A rider who stands on a truck leans against a padded arm on his right, which folds down when nobody is aboard. We need 300 of these arms a year. It turns 85 degrees about a crosswise axis. A pivot stub ends 86 mm right of the truck's middle with a 32 mm collar and a 25.7 mm spigot, 50 mm long; the cover round it leaves a 35 mm opening. With the arm raised, the pad's centreline runs forward, 315 mm right of the middle and 113 mm above the axis. The pad reaches from 177 to 535 mm ahead of the axis. It has a 31 mm bore that should grip the arm as far as 497, and 10 mm cross spacers at 312 and 477. Allow for 400 N sideways at the middle of the pad.

Sideways force bends the arm most near its pivot. From the middle of the pad to the axis is about 373 mm, so 400 N gives 149 N m all along the crosswise leg.

A 32 x 3 mm tube in S355 has a section modulus of 1815 mm³ and sees 82 MPa. Its 26 mm bore takes the stub's spigot, its outside matches the collar and passes the cover's opening, and the pad's bore is 1 mm tighter, so the foam grips.

One tube with two bends makes the whole arm: out to the side, then 90 degrees into a slope that climbs 113 mm, then 45 degrees into the level run under the pad. Both bends have a 55 mm radius, so one die does them, and 82 mm of straight tube is left between them for the clamp.

Two 10.2 mm cross holes for the spacers are drilled after bending, when their direction can be set true.

The model, in CadQuery:

```python
"""Right arm."""

import math

import cadquery as cq

ARM_PIVOT, ARM_D, ARM_WALL, ARM_BEND, ARM_Y, ARM_RISE, ARM_END = (558, 822), 32, 3, 55, 315, 113, 1055
ARM_START = 86
PAD_X = 735
PAD_SCREWS = (135, 300)


def bent_path(points, radius):
    """Polyline through the points, with its corners rounded to the radius."""
    points = [cq.Vector(*point) for point in points]
    edges, start = [], points[0]
    for before, corner, after in zip(points, points[1:], points[2:]):
        back, ahead = (before - corner).normalized(), (after - corner).normalized()
        setback = radius / math.tan(back.getAngle(ahead) / 2)
        arc_start, arc_end = corner + back * setback, corner + ahead * setback
        edges.append(cq.Edge.makeLine(start, arc_start))
        edges.append(cq.Edge.makeTangentArc(arc_start, back * -1, arc_end))
        start = arc_end
    edges.append(cq.Edge.makeLine(start, points[-1]))
    return cq.Wire.assembleEdges(edges)


PAD_SPACER_D = 10


def arm_path(side):
    return [(0, side * ARM_START, 0), (0, side * ARM_Y, 0), (ARM_RISE, side * ARM_Y, ARM_RISE), (ARM_END - ARM_PIVOT[0], side * ARM_Y, ARM_RISE)]


side = -1

tube = (
    cq.Workplane("XZ", origin=(0, side * ARM_START, 0))
    .circle(ARM_D / 2)
    .circle(ARM_D / 2 - ARM_WALL)
    .sweep(bent_path(arm_path(side), ARM_BEND))
)

holes = (
    cq.Workplane("XZ", origin=(0, side * ARM_Y, 0))
    .pushPoints([(PAD_X + x - ARM_PIVOT[0], ARM_RISE) for x in PAD_SCREWS])
    .circle((PAD_SPACER_D + 0.2) / 2)
    .extrude(ARM_D, both=True)
)

result = tube.cut(holes)
```
